In a 315 bar relief valve a spring-loaded cone sets the pressure by closing a small hole. This part carries the hole, guides the cone and moves along its axis to set the highest pressure.

- Housing bores, from the oil inlet at x = 0: 12 mm from x -13 to 2.5, 10 mm up to a floor at 12, then M8x1 to the outer face at 35.5. Beyond x -13 lies the drain room. Inserted from there.
- An M8x1 lock nut, 4 mm high, stands on the outer face.
- Cone: 4.9 mm shank, 20° half angle, sealing edge at x -9, shank beginning 4.7 mm behind the edge. It lifts 1.5 mm.
- At 315 bar the oil may push the cone with at most 60 N.
- Setting travel: 0.5 mm inward, 1 mm outward, with stops.
- A guard cap grips the last 4 mm of thread, up to x 49.5.
- 3,000 a year.

The 60 N limit settles the hole: 1.5 mm has 1.77 mm², which gives 56 N at 315 bar. The edge must stay sharp, so the piece is turned from 16MnCr5 and case-hardened, and the edge is lapped.

A 5 mm bore in the nose guides the cone with 0.1 mm play, enough for it to centre itself. Guide and seat are cut in one holding. Oil enters through a waist and a 2 mm cross hole near x 0, and leaves through another beside the cone.

Each land carries an O-ring and a back-up ring. Pressure between the unequal lands pushes the seat towards the drain with 34.6 mm² x 31.5 MPa = 1.1 kN, which keeps the thread's play on one side.

The shoulder at x 11 meets the bore's floor after 1 mm outward. A clip groove at x 40 stands 0.5 mm beyond the nut and stops inward travel. A screwdriver slot ends the stem.

CAD program (OpenSCAD, mm):

```openscad
// Pilot seat, drawn upright: z here is the brief's x, with 0 at the oil inlet.

$fn = 96;

DRILL_POINT = 140;
EDGE = 0.5;
FINE = 1;
GLAND_DEPTH = 1.5;
GLAND_W = 2.7;
SLIP = 0.04;
BACKUP_W = 1.4;
CLIP = [6, 12, 0.7];  // DIN 6799, for the stem: groove, outside, thickness
CLIP_PLAY = 0.05;
NUT = [13, 4];  // ISO 4035, for the stem: flats, height
SLOT_W = 1.2;
SLOT_DEPTH = 1.5;
HOUSING_END = 35.5;
PILOT_D = 12;
TAIL_D = 10;
LAND_X = 11;
NOSE_D = 10;
SEAT_IN = 0.5;
STEM_D = 8;
STEM_END = 49.5;
NOSE_X = -19.5;
EDGE_X = -9;
SEAT_D = 1.5;
SEAT_L = 1;
THROAT_D = 1.3;
THROAT_END = -2.3;
SEAT_CLIP_X = HOUSING_END + NUT[1] + SEAT_IN;
PILOT_GLANDS = [[PILOT_D, -6.3, -1], [TAIL_D, 6.1, 1]];
WAIST_D = 8;
WAIST_W = 6;
CROSS_HOLES = [-1.8, -13.1];
CROSS_HOLE_D = 2;
CONE_D = 5;
EPS = 0.01;

// Outline of a threaded stub: relief at the shoulder, chamfer at the tip.
function thread_end(d, pitch, shoulder, tip) =
    let (root = d / 2 - 0.75 * pitch)
    [
        [root, shoulder],
        [root, shoulder + 2 * pitch],
        [d / 2, shoulder + 2 * pitch],
        [d / 2, tip - 0.75 * pitch],
        [root, tip]
    ];

PILOT_NOSE = [
    [NOSE_D / 2 - EDGE, NOSE_X],
    [NOSE_D / 2, NOSE_X + EDGE],
    [NOSE_D / 2, -LAND_X - 1],
    [(PILOT_D - SLIP) / 2, -LAND_X],
    [(PILOT_D - SLIP) / 2, 0]
];
PILOT_TAIL = [
    [(TAIL_D - SLIP) / 2, 0],
    [(TAIL_D - SLIP) / 2, LAND_X - 0.8],
    [TAIL_D / 2 - 0.3, LAND_X],
    each thread_end(STEM_D, FINE, LAND_X, STEM_END)
];

// A hole up from z = 0 that ends in the drill's point.
module drill(d, depth) {
    point = d / 2 / tan(DRILL_POINT / 2);
    rotate_extrude()
        polygon([[0, -EPS], [d / 2, -EPS], [d / 2, depth], [0, depth + point]]);
}

// A groove round the z axis.
module groove(root, z, width) {
    rotate_extrude()
        translate([root / 2, z - width / 2])
            square([root / 2, width]);
}

// The groove for an O-ring and its back-up ring.
module gland(d, z, side) {
    groove(d - 2 * GLAND_DEPTH, z + side * BACKUP_W / 2, GLAND_W + abs(side) * BACKUP_W);
}

// The groove for a clip that stands on z.
module clip_groove(z) {
    groove(CLIP[0], z + (CLIP[2] - CLIP_PLAY) / 2, CLIP[2] + CLIP_PLAY);
}

module driver_slot(z) {
    translate([0, 0, z])
        cube([20, SLOT_W, 2 * SLOT_DEPTH], center = true);
}

module seat() {
    difference() {
        rotate_extrude()
            polygon([[0, NOSE_X], each PILOT_NOSE, each PILOT_TAIL, [0, STEM_END]]);

        for (row = PILOT_GLANDS)
            gland(row[0], row[1], row[2]);
        clip_groove(SEAT_CLIP_X);
        groove(WAIST_D, 0, WAIST_W);

        translate([0, 0, NOSE_X]) {
            translate([0, 0, -EPS]) {
                cylinder(d = CONE_D, h = EDGE_X - NOSE_X + EPS);
                cylinder(d = SEAT_D, h = EDGE_X + SEAT_L - NOSE_X + EPS);
            }
            drill(THROAT_D, THROAT_END - NOSE_X);
        }

        for (z = CROSS_HOLES)
            translate([0, 0, z])
                rotate([0, 90, 0])
                    cylinder(d = CROSS_HOLE_D, h = 2 * PILOT_D, center = true);

        driver_slot(STEM_END);
    }
}

seat();
```
